The left wall of a box-shaped machine bed also carries the bed's electrical fittings. Positions are (along from mid-length, down from the rail seats), in mm: the rail bar above has its underside at 11.5 down, the floor plate's edge is 94 from the bed's centreline and its underside 130 down, and the bed's ground ends are at ±940. Two M12 x 1 sensors screw in at (-695, 25) and (875, 25); M6 screws hold cable clips at (-820, 64), (-450, 64), (200, 41) and (600, 41), a connector box at (-300, 112) and (-60, 112), a cable tray at (91, 80.5), (476, 80.5) and (861, 80.5), and an earth lead at (-390, 98). The bed carries about 3 kN between its feet, outdoors; 24 walls a year.

As a web, the wall has little to do: 3 kN on a single plate of 114.5 x 6 mm is about 4 MPa of shear. The threads set the thickness. Six millimetres gives an M6 screw one diameter of engagement, so no nuts are needed inside the closed box.

The plate is cut by laser from S235 and stands against the floor's edge, with its outer face 100 mm from the centreline. It stops 4 mm above the bed's underside; that step takes the weld, which then stays clear of the ground feet. At 1,878 mm it ends 1 mm short of each end face, so only the end plates are ground.

All twelve holes are tapped after welding, in a jig. The sensors then line up with the finished bed, and heat and spatter don't spoil the threads.

The model, in FreeCAD:

```python
"""Bed left plate."""

import FreeCAD as App
import Part
from FreeCAD import Vector

SADDLE_Y, SADDLE_NUT_Y = 525, 15
X_RANGE = (-1205, 305)  # the stops keep the head 8 clear of the X gearmotor, at every Y and Z; the limit switches leave 1,500

BED_LENGTH, BED_WIDTH, BED_HEIGHT = 1880, 200, 130
BED_TRAVEL = [SADDLE_Y + SADDLE_NUT_Y + end for end in X_RANGE]
SKIM = 0.5  # ground off a welded beam wherever it seats
PLATE_T = 6
BAR_T = 12 - SKIM
END_PROUD = 1
WELD_CORNER = 4
SWITCH_Z = -25
SWITCH_LEAD = 5
HOUSING_L = 70
BOX_EAR_X = -26
BOX_EAR_OUT = 10
BASE_BOX_L = 220
BASE_BOX_Y = -180
BASE_BOX_Z = -86
BED_CLIPS = ((-820, -64), (-450, -64), (200, -41), (600, -41))  # along the beam, and from the rail seat
BED_EARTH = (-390, -98)
CHAIN_R = 90
CHAIN_END_W = 36
X_CHAIN_Y, X_CHAIN_Z = 16, 88  # its moving end, on the saddle
TRAY_T = 1.5
TRAY_LEAD = 40
BED_TRAY_L = 850
BED_TRAY_BACK = 40
BOTH = (-1, 1)


def slab(x0, x1, y0, y1, z0, z1):
    """A box between these faces."""
    return Part.makeBox(x1 - x0, y1 - y0, z1 - z0, Vector(x0, y0, z0))


def run(length):
    """Half the length of a beam's long pieces; its end plates stand out beyond them."""
    return length / 2 - END_PROUD


def switch_y(travel):
    return [y + s * (HOUSING_L / 2 - SWITCH_LEAD) for s, y in zip(BOTH, travel)]


X_CHAIN_FIXED = SADDLE_Y + X_CHAIN_Y + sum(X_RANGE) / 2
BED_TRAY_Z = X_CHAIN_Z - 2 * CHAIN_R - CHAIN_END_W / 2 - TRAY_T


def tray_bolts(length, back):
    """Along a tray from its chain's fixed end, and up from its underside."""
    return [((length - 2 * TRAY_LEAD) * k / 2, back - 9) for k in range(3)]


def box_ears(length):
    return [s * (length / 2 + BOX_EAR_OUT) for s in BOTH]


def side_plate_holes(face):
    """Tapped holes through the plate, at their full thread diameter."""
    def through(spots, size):
        return [Part.makeCylinder(size / 2, PLATE_T + 2, Vector(face - 1, y, z), Vector(1, 0, 0)) for y, z in spots]

    holes = through([(y, SWITCH_Z) for y in switch_y(BED_TRAVEL)], 12)
    holes += through(BED_CLIPS, 6)
    holes += through([(BASE_BOX_Y + y, BASE_BOX_Z + BOX_EAR_X) for y in box_ears(BASE_BOX_L)], 6)
    holes += through([(X_CHAIN_FIXED + y, BED_TRAY_Z + z) for y, z in tray_bolts(BED_TRAY_L, BED_TRAY_BACK)], 6)
    holes += through([BED_EARTH], 6)
    return holes


def make_bed_left_plate():
    face = -BED_WIDTH / 2
    plate = slab(face, face + PLATE_T, -run(BED_LENGTH), run(BED_LENGTH), WELD_CORNER - BED_HEIGHT, -BAR_T)
    return plate.cut(side_plate_holes(face))


result = make_bed_left_plate()
Part.show(result)
```
